A tamping rammer's crankshaft runs in ball bearings in an aluminium case. This part closes the rear bearing's bore.

Positions are measured rearward from the bearing's rear face:
- The bore is 72 mm across as far as 8.6 mm, then opens in a cone to 75 mm at 11.2 mm and stays so to its mouth. A groove for a standard internal circlip for a 75 mm bore begins at 11.2 mm.
- The shaft's end stands 5 mm proud and turns at 660 rpm. It carries a clip 36 mm across.
- The bearing's inner ring is 44 mm across and turns too. Only the outer ring may be touched, and this part keeps it from creeping rearward.

It must also:
- hold splashed oil and air at up to 0.6 bar;
- be made 1,500 times a year.

The part is a plug with a seal round its edge. The load is small: 0.6 bar on a 72 mm bore is 244 N, so aluminium 6061-T6 turned from bar is ample.

The plug is 71.9 mm across and slides into the bore. It is 11 mm long, which leaves 0.2 mm between bearing and circlip, so the ring snaps in and the bearing can hardly move.

A recess 58 mm across and 6.5 mm deep faces the bearing. It clears the shaft's end by about 1.7 mm, and leaves a rim that meets only the outer ring. Behind it, 4.5 mm of solid metal closes the bore.

The seal groove is 4 mm wide with a floor 67.2 mm across, so a 3 mm O-ring is squeezed to 2.4 mm. Between groove and recess 4.6 mm of wall remains. The leading edge is chamfered.

The part in CadQuery (millimetres):

```python
"""Bearing cover."""

import cadquery as cq

B6306 = (30, 72, 19, 44)

PLUG_L, PLUG_RECESS, PLUG_GROOVE = 11, (58, 6.5), (67.2, 3.5, 4)  # groove for an O-ring 67 x 3
PLUG_PROFILE = [(B6306[1] - 2.1, 0), (B6306[1] - 0.1, 1), (B6306[1] - 0.1, PLUG_L)]

# corners (diameter, z)
profile = [(0, PLUG_RECESS[1]), PLUG_RECESS, (PLUG_RECESS[0], 0), *PLUG_PROFILE, (0, PLUG_L)]

groove = (
    cq.Workplane("XY", origin=(0, 0, PLUG_GROOVE[1]))
    .circle(80 / 2)
    .circle(PLUG_GROOVE[0] / 2)
    .extrude(PLUG_GROOVE[2])
)

result = (
    cq.Workplane("XZ")
    .polyline([(d / 2, z) for d, z in profile])
    .close()
    .revolve(360, (0, 0), (0, 1))
    .cut(groove)
)
```
